A transformer for spot welding needs a terminal whose shunt leaves forward and down at a slant. Coordinates start on the transformer's seat plane, with z up and x forward; 200 a year.

- Shunt face: through x = 20, z = 94.5, sloping down 30 degrees toward +x, 43 mm long. One M12 bolt square to it, with 20 mm of thread. Something must keep the shunt from turning.
- Transformer seat: x = -28 to 28, y = 16 to 44, with M8 threads at x = 21 and -21, y = 30. Cooling water comes up at x = 0, y = 30, through an O-ring.
- Water hose: M14 x 1.5 port at z = 68, facing +y.
- The other pole's foot ends at x = -48 and its head at x = -31.
- Duty: 11.4 kA half the time, water at 3.8 litres a minute and 4 bar, weld spatter.

The slanted face sits ahead of the seat, so the terminal is a column with a head leaning forward, milled from one copper block.

The head is 13 mm thick under the face, while the M12 hole goes 25 mm deep and runs back toward the column. A plain corner under the head would let the thread break out. A 15 mm radius fills that throat and keeps at least 3.5 mm of copper round the hole. It also eases the current's turn from column to head.

The column is 22 mm thick and 46 mm wide, with 4 mm of wall beside the M14 threads. Its narrowest section is at that port, about 580 mm², or 20 A/mm², with water running through it.

The front lip stands 1.5 mm above the face and holds the shunt square. Water drillings cross at z = 15 and 68, and plugs close every open end but the hose port and the inlet in the seat. The foot is 22 mm high and spreads to 64 mm, to reach both M8 screws.

The model, in build123d:

```python
"""Tall terminal."""

from math import cos, radians, sin, tan
from build123d import *

M8_CLEAR = 9
WATER_D = 8
TERMINAL_W, COLUMN_T, COLUMN_FILLET = 46, 22, 6.5
FOOT_L, FOOT_H, FOOT_FAR, FOOT_KNEE = 64, 22, 42, 3
FOOT_SCREW_X, FOOT_SCREW_Y = 21, 30
LOW_WAY_Z, HIGH_WAY_Z = 15, 68
SMALL_PLUG = 10
SMALL_PITCH = 1
SMALL_TAP = 10
LARGE_PLUG = 14
LARGE_PITCH = 1.5
LARGE_TAP = 13
BOLT_THREAD = 12
BOLT_TAP = 20
LIP_H = 1.5
TALL_BOLT = (20, 94.5)
TALL_TILT = 30
TALL_BACK = 19
TALL_FRONT = 27
TALL_TIP = 13
TALL_LIP = 3
TALL_THROAT = 15
PITCH = {3: 0.5, 4: 0.7, 5: 0.8, 6: 1, 8: 1.25, 10: 1.5, 12: 1.75, 16: 2}
UP = (Align.CENTER, Align.CENTER, Align.MIN)
DOWN = (Align.CENTER, Align.CENTER, Align.MAX)


def round_corners(sketch, corners):
    for point, r in corners:
        fillet(sketch.vertices().sort_by_distance((*point, 0))[0], r)


def turned(points):
    """A body of revolution about z, from the (radius, z) corners of its half section."""
    with BuildPart() as body:
        with BuildSketch(Plane.XZ):
            Polygon(*points, align=None)
        revolve(axis=Axis.Z)
    return body.part


def drill_depth(tap_depth, pitch):
    return tap_depth + 2 * pitch


def drilled(d, depth):
    """A drilled hole with its 140 degree point, down from z = 0."""
    return turned([(0, 0), (d / 2, 0), (d / 2, -depth), (0, -depth - d / 2 * tan(radians(20)))])


def tapped(d, depth, pitch=None):
    """A blind tapped hole down from z = 0, with the tap drill's hole below it."""
    pitch = pitch or PITCH[d]
    core, deep = tap_drill(d, pitch) / 2, drill_depth(depth, pitch)
    return turned([(0, 0), (d / 2, 0), (d / 2, -depth), (core, -depth), (core, -deep), (0, -deep - core * tan(radians(20)))])


def tap_drill(d, pitch):
    return round(d - pitch + 0.01, 1) if d < 12 else round(d - pitch - 0.01, 1)


def facing(point, way):
    """A place whose z axis points that way."""
    return Plane(origin=point, z_dir=way).location


def on_face(bolt, tilt, along, above=0):
    """A point of a terminal's side view, measured from its bolt along and above the slanted contact face."""
    c, s = cos(radians(tilt)), sin(radians(tilt))
    return bolt[0] + along * c + above * s, bolt[1] - along * s + above * c


def meets(a, b, x):
    """Where the line through a and b crosses x."""
    return x, a[1] + (b[1] - a[1]) * (x - a[0]) / (b[0] - a[0])


def side_view(head, throats):
    """Foot and column under a head whose corners run anticlockwise; throats are the head's fillets."""
    f, c = FOOT_L / 2, COLUMN_T / 2
    with BuildSketch() as view:
        Polygon((-f, 0), (f, 0), (f, FOOT_H), (c, FOOT_H), *head, (-c, FOOT_H), (-f, FOOT_H), align=None)
        round_corners(view, [((c, FOOT_H), COLUMN_FILLET), ((-c, FOOT_H), COLUMN_FILLET), *throats])
    return view.sketch


def tall_view():
    """The head as milled from the side, before the contact face is sunk behind its lip."""
    at = lambda along, above: on_face(TALL_BOLT, TALL_TILT, along, above)
    throat = meets(at(TALL_FRONT, -TALL_TIP), at(0, -TALL_TIP), COLUMN_T / 2)
    elbow = meets(at(-TALL_BACK, 0), at(-TALL_BACK, -1), -COLUMN_T / 2)
    return side_view([throat, at(TALL_FRONT, -TALL_TIP), at(TALL_FRONT, LIP_H), at(-TALL_BACK, LIP_H), elbow], [(throat, TALL_THROAT)])


def foot_plan():
    f, c, near = FOOT_L / 2, COLUMN_T / 2, -TERMINAL_W / 2
    return [(-c, near), (c, near), (f, FOOT_KNEE), (f, FOOT_FAR), (-f, FOOT_FAR), (-f, FOOT_KNEE)]


def contact_face(bolt, tilt):
    return Location((bolt[0], 0, bolt[1]), (0, tilt, 0))


TALL_FACE = (-TALL_BACK - 1, TALL_FRONT - TALL_LIP)
views = [(tall_view(), TERMINAL_W)]
bolt = TALL_BOLT
tilt = TALL_TILT
face = TALL_FACE

near = -TERMINAL_W / 2
with BuildPart() as block:
    for view, width in views:
        extrude(Plane.XZ * view, amount=width / 2, both=True)
    Box(FOOT_L, FOOT_FAR, FOOT_H, align=(Align.CENTER, Align.MIN, Align.MIN))
    with BuildSketch():
        Rectangle(FOOT_L, TERMINAL_W)
        Polygon(*foot_plan(), align=None, mode=Mode.SUBTRACT)
    extrude(amount=FOOT_H + COLUMN_FILLET, mode=Mode.SUBTRACT)
    with Locations(contact_face(bolt, tilt)):
        with Locations((sum(face) / 2, 0)):
            Box(face[1] - face[0], TERMINAL_W, 2 * LIP_H, align=UP, mode=Mode.SUBTRACT)
        add(tapped(BOLT_THREAD, BOLT_TAP), mode=Mode.SUBTRACT)
    with Locations((-FOOT_SCREW_X, FOOT_SCREW_Y), (FOOT_SCREW_X, FOOT_SCREW_Y)):
        Hole(M8_CLEAR / 2)
    # The water comes up between the screws, crosses to the column and rises to the hose port behind the large plug
    with Locations(facing((0, FOOT_SCREW_Y, 0), (0, 0, -1))):
        add(drilled(WATER_D - 1, LOW_WAY_Z), mode=Mode.SUBTRACT)
    with Locations(facing((0, near, LOW_WAY_Z), (0, -1, 0))):
        add(drilled(WATER_D, FOOT_SCREW_Y - near + WATER_D / 2), mode=Mode.SUBTRACT)
        add(tapped(SMALL_PLUG, SMALL_TAP, SMALL_PITCH), mode=Mode.SUBTRACT)
    with Locations(facing((0, 0, 0), (0, 0, -1))):
        add(drilled(WATER_D - 1, HIGH_WAY_Z), mode=Mode.SUBTRACT)
        add(tapped(SMALL_PLUG, SMALL_TAP, SMALL_PITCH), mode=Mode.SUBTRACT)
    with Locations(*[facing((0, side * near, HIGH_WAY_Z), (0, -side, 0)) for side in (-1, 1)]):
        Cylinder(WATER_D / 2, TERMINAL_W / 2, align=DOWN, mode=Mode.SUBTRACT)
        add(tapped(LARGE_PLUG, LARGE_TAP, LARGE_PITCH), mode=Mode.SUBTRACT)

result = block.part
```
